Round deck of a robot: carries electronics, and the lamp column on three posts. Datum: robot's axis, +y forward.

- Side walls below: M5 at (±90, ±45) and (±90, ±135); 2 mm tongues, 20 wide, at y ±92, outer sides x ±102.
- Posts: 11 mm spigots, M8, at (0, 106), (±125, −105).
- Wheel springs, 25 across, drop through at (±136, 0); caps take M4 at y ±20. Bump stops: M6 at (±136, 52).
- Tray sliding rearward on top: M4 at (±45, 82), (±112, −146); its computer, over (2, 9), needs air.
- M4 units: lidar (±44, 186); driver (180 ±18, ±69); converter (−178, −20 ±39); liner (±129, ±165). Inertial sensor: M3 (−172, 62 ±23).
- Cover blocks below: M4 at radii 191 and 203, at −41°, 47°, 135° from +x.
- Leads: (70, 168), (±119, 112). Rear fittings: |x| under 55, y below −185.
- Drum inside radius: 223.8.
- Load: 1,100 N at front post, or 1,070 N at a rear one.
- 400 a year.

Nearly everything here is a hole in one plane, so a laser-cut plate suits it: 4 mm steel, tapped in a jig and powder coated. Four millimetres is the least that takes the many M4 threads, and units screw straight into it.

The disc has a radius of 223, just inside the drum. Slots for the walls' tongues and 11.2 mm holes for the post spigots set the neighbours in line. These and the threads are masked before coating, and so are the tongues of the walls, which are painted too: powder of 0.08 mm a face, on plate or tongue, would leave only 0.04 of the 0.2 mm play. The spring holes are 26.5 mm, so each spring drops in after the deck is fixed. A 120 × 110 window lets air up to the computer, and a notch 116 wide clears the rear fittings.

The rear two M5 holes are countersunk, because the tray slides over them.

The front post stands midway between the walls. Its 1,100 N on a 180 mm span gives about 125 MPa, if the whole strip from window to rim shares it. The load gathers near the post, and each rear post takes its 1,070 N 35 mm outside the walls' screws, so all three places must be tested.

CAD program (build123d, mm):

```python
"""Electronics deck."""

import math
from build123d import *

PLATE = 5
DECK_T = 4
SHEET = 3
THIN = 2
CLEAR = {3: 3.4, 4: 4.5, 5: 5.5, 6: 6.6, 8: 9}  # clearance holes, ISO 273 medium
TONGUE, TONGUE_PLAY = 20, 0.2  # what locates a piece in a laser-cut plate
SIDES = (-1, 1)  # left, right
DOOR_BEARING = 137
CARRIER_X = 136
SPRING_HOLE = 26.5
SPRING_CAP_SCREW_Y = 20
BUFFER_Y = 52
DECK_R = 223
DECK_NOTCH = (58, -184)
DECK_WINDOW = (120, 110)
WALL_X = 100
WALL_TONGUE_Y = (48, 92)
DECK_SCREW_X, DECK_SCREW_Y, DECK_SINK = 90, (-135, -45, 45, 135), (6, 11.3)  # the rear pair lie flush under the tray: hole, countersink
DRIVER_HOLES = (138, 36)
DRIVER_AT = (180, 0)
CONVERTER_HOLES = 78
CONVERTER_AT = (-178, -20)
LUG_R = 209
COVER_BLOCK_TURN = 88
COVER_BLOCK_SCREW_R = (191, 203)
LINER_BEARINGS = (38, 142, 218, 322)
POSTS = [(0, 106), (-125, -105), (125, -105)]
POST_SPIGOT = (11, 3.5)
TRAY_SCREW = (112, -146)
TRAY_PIN = (45, 82)
ITX_AT = (2, 9)
GYRO_HOLES = 46
GYRO_AT = (-172, 62)
LIDAR_Y = 186
LIDAR_SCREW_X = 44
BATTERY_WAY, MOTOR_WAY = (70, 168), (119, 112)  # their leads go through the deck here, plugs and all
GROMMETS = {"lead": (12, 8, SHEET, 16), "deck": (25, 19, DECK_T, 28), "core": (30, 24, SHEET, 36), "riser": (35, 28, PLATE, 42)}  # hole, bore, sheet, flange


def polar(r, degrees):
    return r * math.cos(math.radians(degrees)), r * math.sin(math.radians(degrees))


def grid(size, at=(0, 0)):
    """The four corners of a rectangular hole pattern."""
    return [(at[0] + s * size[0] / 2, at[1] + t * size[1] / 2) for s in SIDES for t in SIDES]


def holes(points, d):
    """A sketch of like holes."""
    with BuildSketch() as sketch:
        with Locations(*points):
            Circle(d / 2)
    return sketch.sketch


SPRINGS, BUFFERS = ([(s * CARRIER_X, y) for s in (1, -1)] for y in (0, BUFFER_Y))
FLUSH_SCREWS, PROUD_SCREWS = ([(s * DECK_SCREW_X, y) for s in SIDES for y in ys] for ys in (DECK_SCREW_Y[:1], DECK_SCREW_Y[1:]))
SPRING_CAP_SCREWS = [(x, y + s * SPRING_CAP_SCREW_Y) for x, y in SPRINGS for s in SIDES]
TRAY_SCREWS, TRAY_PINS = ([(s * x, y) for s in SIDES] for x, y in (TRAY_SCREW, TRAY_PIN))
DECK_WAYS = [BATTERY_WAY, *((s * MOTOR_WAY[0], MOTOR_WAY[1]) for s in SIDES)]
COVER_BEARINGS = [DOOR_BEARING + k * COVER_BLOCK_TURN for k in (-1, 1, 0)]
COVER_BLOCK_SCREWS = [polar(r, b - 90) for b in COVER_BEARINGS for r in COVER_BLOCK_SCREW_R]
LINER_POSTS = [polar(LUG_R, b - 90) for b in LINER_BEARINGS]
GYRO_SCREWS = [(GYRO_AT[0], GYRO_AT[1] + s * GYRO_HOLES / 2) for s in SIDES]
UNIT_SCREWS = grid(DRIVER_HOLES[::-1], DRIVER_AT) + [(CONVERTER_AT[0], CONVERTER_AT[1] + s * CONVERTER_HOLES / 2) for s in SIDES]
LIDAR_FEET = [(s * LIDAR_SCREW_X, LIDAR_Y) for s in SIDES]
DECK_TAPS = {3: GYRO_SCREWS, 4: LIDAR_FEET + LINER_POSTS + UNIT_SCREWS + SPRING_CAP_SCREWS + TRAY_SCREWS + TRAY_PINS}


def tongue_slots(y, t):
    """In a plate of thickness t; the side walls' tongues bear on their outer sides."""
    with BuildSketch() as slots:
        with Locations(*grid((2 * (WALL_X + THIN) + TONGUE_PLAY - t, 2 * y))):
            Rectangle(t, TONGUE + TONGUE_PLAY)
    return slots.sketch


with BuildPart() as deck:
    with BuildSketch():
        Circle(DECK_R)
        with Locations((0, DECK_NOTCH[1])):  # passes the drum's rear fittings and their leads
            RectangleRounded(2 * DECK_NOTCH[0], DECK_R, 8, align=(Align.CENTER, Align.MAX), mode=Mode.SUBTRACT)
        with Locations(ITX_AT):  # air for the computer
            RectangleRounded(*DECK_WINDOW, 10, mode=Mode.SUBTRACT)
        add(tongue_slots(WALL_TONGUE_Y[1], DECK_T), mode=Mode.SUBTRACT)
        for points, d in ((PROUD_SCREWS, CLEAR[5]), (BUFFERS, CLEAR[6]), (POSTS, POST_SPIGOT[0] + TONGUE_PLAY), (COVER_BLOCK_SCREWS, CLEAR[4]), (DECK_WAYS, GROMMETS["deck"][0]),
                          (SPRINGS, SPRING_HOLE)):
            add(holes(points, d), mode=Mode.SUBTRACT)
        for m, points in DECK_TAPS.items():
            add(holes(points, m), mode=Mode.SUBTRACT)
    extrude(amount=DECK_T)
    with Locations(*[(*p, DECK_T) for p in FLUSH_SCREWS]):
        CounterSinkHole(DECK_SINK[0] / 2, DECK_SINK[1] / 2, DECK_T, 90)

result = deck.part
```
